- Fixed pole of a breaker's fast magnet: it attracts the plunger, stops it, guides the striker rod and seats the return spring.
- Lengths run rearward from the front face of the yoke.
- Yoke: front leg 2 mm thick with a 4.5 mm hole. Nothing may stand out in front of it, as a contact strip lies there.
- Sleeve: laminate tube with an 8.2 mm bore that varies a little, starting at 2 mm. The core must hold in it.
- Plunger: 8 mm across, its face at 21 mm at rest. It travels 7 mm and then strikes the core.
- Striker: a 2 mm rod along the axis, sliding right through.
- Spring: 3.5 mm outside, 0.4 mm wire, 30 turns in all. Its rear end sits at 30 mm and moves forward with the plunger. It needs 23 mm of length at rest to give 3.1 N.
- Output: 300,000 a year.

A magnet pole wants soft, low-carbon steel, and at this number a round stepped piece is cheapest cold-headed. C10C suits both. The header also forms the spring's pocket, but the 2.3 mm bore is drilled, as a punch that thin would break in 7 mm of steel. The piece is then knurled and zinc-plated.

The body runs from 2 to 14 mm, where the plunger arrives after its 7 mm. It measures 8.28 mm over the knurl, which bites into the 8.2 mm sleeve even when the bore strays. A 4.58 mm spigot presses into the yoke and ends flush with its front face, while the shoulder behind it sets the depth.

The spring sits in a pocket 3.8 mm wide and 7 mm deep. This gives it the 23 mm it needs at rest and 16 mm at the end of the stroke. Seated on the pole's face it would be left with 9 mm there, but its 30 turns are 12 mm long when solid, so the plunger would never arrive.

Ahead of the pocket a 2.3 mm bore guides the striker over 7 mm.

The part in FreeCAD (millimetres):

```python
"""Release core. The yoke's front face lies at z = 0, and rearward is -z."""

import FreeCAD as App
import Part
from FreeCAD import Vector

RELEASE = {"thick": 2, "d": 8, "core": 14, "recess": 7, "end": 42}
SLEEVE_PLAY = 0.2
SPIGOT_D = 4.5
PRESS = 0.08
POCKET_D = 3.8
PUSH_D = 2


def make_round(*steps):
    """A round piece along z: each step (diameter, from, to) is added, or bored if its diameter is negative."""
    piece = None
    for d, start, end in steps:
        cylinder = Part.makeCylinder(abs(d) / 2, end - start, Vector(0, 0, start))
        if piece is None:
            piece = cylinder
        elif d > 0:
            piece = piece.fuse(cylinder)
        else:
            piece = piece.cut(cylinder)
    return piece.removeSplitter()


magnet = RELEASE

result = make_round(
    (magnet["d"] + SLEEVE_PLAY + PRESS, -magnet["core"], -magnet["thick"]),
    (SPIGOT_D + PRESS, -magnet["thick"], 0),
    (-PUSH_D - 0.3, -magnet["core"], 0),
    (-POCKET_D, -magnet["end"], magnet["recess"] - magnet["core"]),
)
Part.show(result)
```
